A light egg gripper has to be mounted on a robot's standard tool face, ISO 9409-1-50-4-M6: a 31.5 mm recess 6 mm deep, four M6 threads 7.5 mm deep at 45° on a 50 mm circle, and a 6 mm pin hole on that circle at +y. On the other side a flat guard plate and the gripper's cage lie on top of each other, held by four M4 screws that reach 7.2 mm past the guard plate and stand in a 12 mm square, centred 11 mm from the tool axis toward −y. Gripper and egg weigh about 0.2 kg and are pushed with some 7 N; the piece between must come off and go back in the same place, for 4,000 arms a year.

I turn a disc of 6061-T6, 60 mm across and 10 mm thick, drill it on the mill and anodise it. The loads are small, so the screws set its thickness: 3.8 mm under each M6 head and 6.2 mm for the well that takes it. The tallest heads are 6 mm high. In a 6 mm well they would end just level with the face, with nothing to spare, and a well milled a little shallow would hold the guard plate off it. The extra 0.2 mm keeps the heads below the face, and the guard plate lies flat.

A pilot of 31.46 mm, 3 mm high, centres the disc in the recess. For the angle there is a hole for the 4 mm shank of a diamond pin, which clocks the disc without fighting the pilot.

The 11.5 mm wells for the M6 heads would just break through the rim and leave sharp slivers. I mill each one open to the outside, 9.5 mm wide.

The four M4 threads go right through, so the screws can't bottom.

The model, in CadQuery:

```python
"""Gripper adapter. Mates with ISO 9409-1-50-4-M6."""

import cadquery as cq

CLEAR = {2: 2.2, 2.5: 2.7, 3: 3.2, 4: 4.3, 6: 6.6}
FIT = 0.04
PIN_PRESS = 0.03
TOOL_PCD = 50
TOOL_RECESS = 31.5
GRIP_OFFSET, ADAPTER_D, ADAPTER_T, ADAPTER_SEAT, ADAPTER_WELL = 11, 60, 10, 3.8, 11.5  # the seat sinks the 6 mm heads 0.2 below the face
ADAPTER_NOTCH = 9.525  # the feather edges where each well breaks through the rim are cut back
DIAMOND_SHANK_D = 4
CAGE_SCREWS = 12


def adapter_line():
    r, pilot = ADAPTER_D / 2, (TOOL_RECESS - FIT) / 2
    return [(pilot - 0.5, -3), (pilot, -2.5), (pilot, 0), (r - 0.5, 0), (r, 0.5), (r, ADAPTER_T - 0.5), (r - 0.5, ADAPTER_T)]


adapter = (
    cq.Workplane("XZ")
    .polyline([(0, -3), *adapter_line(), (0, ADAPTER_T)])
    .close()
    .revolve(360, (0, 0, 0), (0, 1, 0))
)

adapter = (
    adapter.faces(">Z").workplane(origin=(0, 0, 0))
    .polarArray(TOOL_PCD / 2, 45, 360, 4)
    .cboreHole(CLEAR[6], ADAPTER_WELL, ADAPTER_T - ADAPTER_SEAT)
)

adapter = (
    adapter.faces(">Z").workplane(origin=(0, 0, 0))
    .polarArray(ADAPTER_D / 2, 45, 360, 4)
    .rect(ADAPTER_D - TOOL_PCD, ADAPTER_NOTCH)
    .cutBlind(-(ADAPTER_T - ADAPTER_SEAT))
)

adapter = (
    adapter.faces(">Z").workplane(origin=(0, 0, 0))
    .pushPoints([(0, TOOL_PCD / 2)])
    .hole(DIAMOND_SHANK_D - PIN_PRESS)
)

adapter = (
    adapter.faces(">Z").workplane(origin=(0, -GRIP_OFFSET, 0))
    .rarray(CAGE_SCREWS, CAGE_SCREWS, 2, 2)
    .hole(4)
)

result = adapter
```
